A robot shows its state with a bar of blue light that wraps round each front corner. The light comes from separate LEDs on a flat board, and people should see an even bar, not dots.

- The cover is formed plastic, 3 mm thick, with a 57 mm inside radius at the corner. Its side wall leans in by 1° toward the front.
- The slot in the cover is 18 mm high. It starts 181 mm from the centre plane on the front and ends on the side, 70 mm behind the cover's front face.
- The part goes behind the slot and closes it against dust and fingers.
- The formed cover's inner face can stray by 0.15 mm in front and 0.5 mm at the side.
- The LED board stands about 15 mm behind the cover's inner face, parallel to the front. Its LEDs face forward, and it ends 262 mm from the centre plane.
- One for each corner; 1,000 a year.

Opal acrylic scatters the light of separate LEDs and passes it on, and in sheet form it costs no mould. A strip is laser cut from 3 mm sheet and bent hot over a form, then glued inside the cover.

It is 30 mm high, which laps the 18 mm slot by 6 mm above and below; both ends lap it by 6 mm too. That gives the glue a continuous border and closes the slot.

The bend has a 54 mm inside radius, so its outside is 57 mm and lies against the cover's corner. The side leg follows the 1° lean. I leave 0.15 mm at the front and 0.5 mm at the side for the cover's variation, which the glue fills.

In front, about 12 mm of air remains between strip and board for the light to spread. The strip is the same above and below its middle, so turned over it fits the other corner.

The side is not lit evenly yet: it needs LEDs of its own. Those on the flat board face forward from 18 mm behind the cover's front face, so alone they leave the slot's last 52 mm toward the rear with only stray light, and the bar fades there. I ask the LED board's designer for a second board at each corner, about 60 mm long and 20 mm high, and flexible, since a flat one would run into the bend. It starts at the first board's end, faces outward and follows the strip back to the slot's end.

Toward the slot's end it keeps 12 mm from the strip, but in the bend only about 5 mm, to pass round the end of the frame's front plate. If it started behind that plate, it could keep 12 mm there too, but about 20 mm of the bar at the corner would have no LEDs behind it. At 5 mm the LEDs must sit no more than 5 mm apart, both along the board and across it, in four rows, or they show as dots or as bright lines. This board needs a holder on the front plate, so that the cover still comes off forward with the strip. Neither is designed yet; both must be before the strip is made, and the model shows only the strip.

The model, in build123d:

```python
"""Light diffuser. An opal strip that lines the cover's corner, behind the light slot.
x = 0 is the carrier's centre plane, y = 0 lies 410 behind the cover's front face, which looks to -y, and z = 0 is the slot's middle."""

from itertools import pairwise
from math import radians, tan
from build123d import *

WIDTH, CORNER = 600, 60
LENGTH = 820
COVER_T = 3
COVER_DEPTH = 100
FORM_GAP = 0.15
FORM_SIDE_GAP = 0.5
COVER_DRAFT = 1
LIGHT_H = 18
LIGHT_X = 181
LIGHT_END_Y = -340
LIGHT_LAP = 6
SIDE_IN = WIDTH / 2 - COVER_T
COVER_Y = LENGTH / 2 - COVER_DEPTH


def plan(z=0):
    return Plane.XY.offset(z)


def folded(plane, points, t, r=None):
    """The section of a bent sheet. The points run along one face, the sheet lies to their left, and r is the inside radius."""
    near = [Vector(p) for p in points]
    ways = [(b - a).normalized() for a, b in pairwise(near)]
    lefts = [Vector(-w.Y, w.X) for w in ways]
    far = [p + (a + b) * (t / (1 + a.dot(b))) for p, a, b in zip(near, lefts[:1] + lefts, lefts + lefts[-1:])]
    with BuildSketch(plane) as sketch:
        Polygon(*near, *far[::-1], align=None)
        for p, q, (a, b) in zip(near[1:], far[1:], pairwise(ways)):
            outer, inner = (p, q) if a.cross(b).Z > 0 else (q, p)
            fillet(sketch.vertices().sort_by_distance(inner)[0], r or t)
            fillet(sketch.vertices().sort_by_distance(outer)[0], (r or t) + t)
    return sketch.sketch


slope, y0, y1 = tan(radians(COVER_DRAFT)), COVER_T + FORM_GAP - LENGTH / 2, LIGHT_END_Y + LIGHT_LAP
side = lambda y: SIDE_IN - FORM_SIDE_GAP + (y + COVER_Y) * slope
with BuildPart() as strip:
    extrude(folded(plan(), [(LIGHT_X - LIGHT_LAP, y0), (side(y0), y0), (side(y1), y1)], COVER_T, CORNER - 2 * COVER_T), amount=LIGHT_H / 2 + LIGHT_LAP, both=True)

result = strip.part
```
